- Surrounds one break of a contactor, to draw the arc off the contacts and cool it: 90 A at up to 600 V.
- Datum: centre of the pole, at the top of its fixed copper strap. "Out" is toward the cable.
- Fixed contact: centred 15.5 mm out. The moving bridge ends 21 mm out, is 10 to 12 mm wide, and its underside moves from 7.2 down to 3.2 mm up.
- Pocket in a brittle thermoset housing: ledges 2.9 mm up; rib faces 10.9 and 23.9 mm out; side ribs 17.2 mm apart. All faces open upward by 0.6°. The ribs rise 21.4 mm above the ledges, and the cover is 26.2 mm above them.
- The outer rib is open for 13 mm in the middle, with a space behind it.
- It is pressed in from above and must stay in without screws. Nothing may flex but the part itself.
- The next pole is 26.7 mm away.
- Six in each contactor: 300,000 a year.

Steel draws an arc toward itself and soaks up its heat, so I fold a U of 0.91 mm DC01 round the break, open toward the pole's centre. It is 17.2 mm wide, 12.6 mm deep and 18 mm high. The bridge has about 2 mm round it on all three sides.

Three slots, 8 x 2 mm, in the back let hot gas into the space behind the rib.

The housing can't have snaps, so the legs' free edges carry small barbs, 0.65 mm high. With them the part is 13.25 mm deep. Near the ledges the pocket measures 13.0 mm, so the lower barbs bite by about 0.2 mm. Higher up the draft has opened it to 13.3 mm, and the upper pair just clears it. I put it there so that the part is the same either way up. It can still be pressed in back to front: its back then lands on the bridge, short of the ledges, and can hold the contacts closed. The fitter must see that each back faces the cable, and an eye alone will miss some of 300,000 a year. Even with the contacts closed, the top of the 2.3 mm thick bridge is 5.5 mm up, so a chute that is the wrong way round stands at least 2.6 mm too high. Each one must be checked with a depth gauge before the cover goes on.

A progressive die makes it, with bends of one thickness inside radius, and zinc plating follows.

CAD program (CadQuery, mm):

```python
"""Arc chute.

The origin is in the middle of the back's outer face, at its lower edge:
23.9 mm out from the brief's datum and 2.9 mm up. +Y runs toward the pole's centre, +Z up.
"""

import cadquery as cq

CHUTE_T = 0.91
CHUTE_W = 17.2
CHUTE_L = 12.6
CHUTE_H = 18
CORNER_R = 1
VENT_W, VENT_L, VENTS = 2, 8, (4.5, 9, 13.5)
BARB_H, BARB_L, BARBS = 0.65, 2.4, (2.5, 15.5)


def chute_side():
    """The side outline of the chute, with the barbs that bite into a rib of the housing; it is the same either way up."""
    side = (
        cq.Workplane("YZ")
        .lineTo(CHUTE_L - CORNER_R, 0)
        .tangentArcPoint((CHUTE_L, CORNER_R), relative=False)
    )
    for z in BARBS:
        for out, along in ((0, -BARB_L / 2), (BARB_H, 0), (0, BARB_L / 2)):
            side = side.lineTo(CHUTE_L + out, z + along)
    return (
        side.lineTo(CHUTE_L, CHUTE_H - CORNER_R)
        .tangentArcPoint((CHUTE_L - CORNER_R, CHUTE_H), relative=False)
        .lineTo(0, CHUTE_H)
        .close()
    )


# The bent sheet: a U with an inside bend radius of one thickness
inside = (
    cq.Workplane("XY", origin=(0, CHUTE_T, 0))
    .box(CHUTE_W - 2 * CHUTE_T, CHUTE_L + 2 * BARB_H, CHUTE_H, centered=(True, False, False))
    .edges("|Z and <Y")
    .fillet(CHUTE_T)
)
chute = (
    cq.Workplane("XY")
    .box(CHUTE_W, CHUTE_L + 2 * BARB_H, CHUTE_H, centered=(True, False, False))
    .edges("|Z and <Y")
    .fillet(2 * CHUTE_T)
    .cut(inside)
)

# The free edges of the legs
chute = chute.intersect(chute_side().extrude(CHUTE_W, both=True))

# The vents
vents = (
    cq.Workplane("XZ")
    .pushPoints([(0, z) for z in VENTS])
    .slot2D(VENT_L, VENT_W)
    .extrude(-CHUTE_T)
)

result = chute.cut(vents)
```
